- Carries one end of an oven door's vertical hinge axis, and stops the door at 135 degrees.
- Datum: the hinge axis; x along the shut door, y away from the cabinet.
- The sheet-steel frame's face is at y = -24. It has M5 threads at x = 22 and 160. The cabinet's side is at x = -37.
- The door's hinge leaf turns on an 8 mm half-length grooved pin, 20 mm long, whose ridged half is driven into this part. The leaf has a straight edge that points at the axis, 75 degrees from the shut door, and is usable from 10 to 23.5 mm out. It may strike a second pin of the same kind.
- Two brackets share 150 N on the handle, 417 mm from the axis: 31 Nm each against the stop.
- The door weighs about 11 kg, and its height must be adjustable by 0.5 mm.
- 600 a year.

The stop sets the size: 31 Nm must reach a thin frame without tearing a thread. A long foot, from x = -32 to 175, puts the far screw about 185 mm from the edge it tips on, so it pulls with only 31,300 / 185 = 169 N.

The outline is flat, so it is laser cut from 12 mm stainless 304. The foot is ground square to the frame, and the holes are drilled. The arm is 24 mm deep. At the first screw hole 6 mm of its thickness remain; even with the whole moment there, 31,300 / (6 x 24² / 6) = 54 MPa.

The stop pin's centre is 22 mm out along the leaf's edge in its 135 degree position and 4 mm off it, the pin's radius. Both pins press into 8 mm holes. The screw holes are 6 mm for M5, which gives 0.5 mm of height either way.

The part in FreeCAD (millimetres):

```python
"""Hinge bracket."""

import FreeCAD as App
import Part
from FreeCAD import Vector

PLAY = 0.3
HINGE_Y = 24
DOOR_SWING = 135
KNUCKLE_R = 10
HEEL = 75
BRACKET_L, BRACKET_W, BRACKET_T, BRACKET_TAIL, BRACKET_HOLE, BRACKET_HOLES = 175, 24, 12, 32, 6, (22, 160)
PIN_D = 8
STOP_PIN = App.Rotation(Vector(0, 0, 1), HEEL + DOOR_SWING).multVec(Vector(22, PIN_D / 2, 0))

drilled = True

foot, arm, top = -HINGE_Y - (0 if drilled else PLAY), BRACKET_W - HINGE_Y, KNUCKLE_R  # the cut foot is ground square
points = [(-BRACKET_TAIL, foot), (BRACKET_L, foot), (BRACKET_L, arm), (top, arm), (top, top), (-1.5 * top, top)]
outline = Part.makePolygon([Vector(x, y, -BRACKET_T / 2) for x, y in points + points[:1]])
p = Part.Face(outline).extrude(Vector(0, 0, BRACKET_T))

# the upright edges are the only ones centred on z = 0
p = p.makeFillet(4, [e for e in p.Edges if abs(e.CenterOfMass.z) < 0.001])

if drilled:
    holes = [
        Part.makeCylinder(PIN_D / 2, 2 * BRACKET_T, Vector(pin.x, pin.y, -BRACKET_T))
        for pin in (Vector(0, 0, 0), STOP_PIN)
    ]
    holes += [
        Part.makeCylinder(BRACKET_HOLE / 2, BRACKET_W + 2, Vector(x, foot - 1, 0), Vector(0, 1, 0))
        for x in BRACKET_HOLES
    ]
    p = p.cut(holes)

result = p
Part.show(result)
```
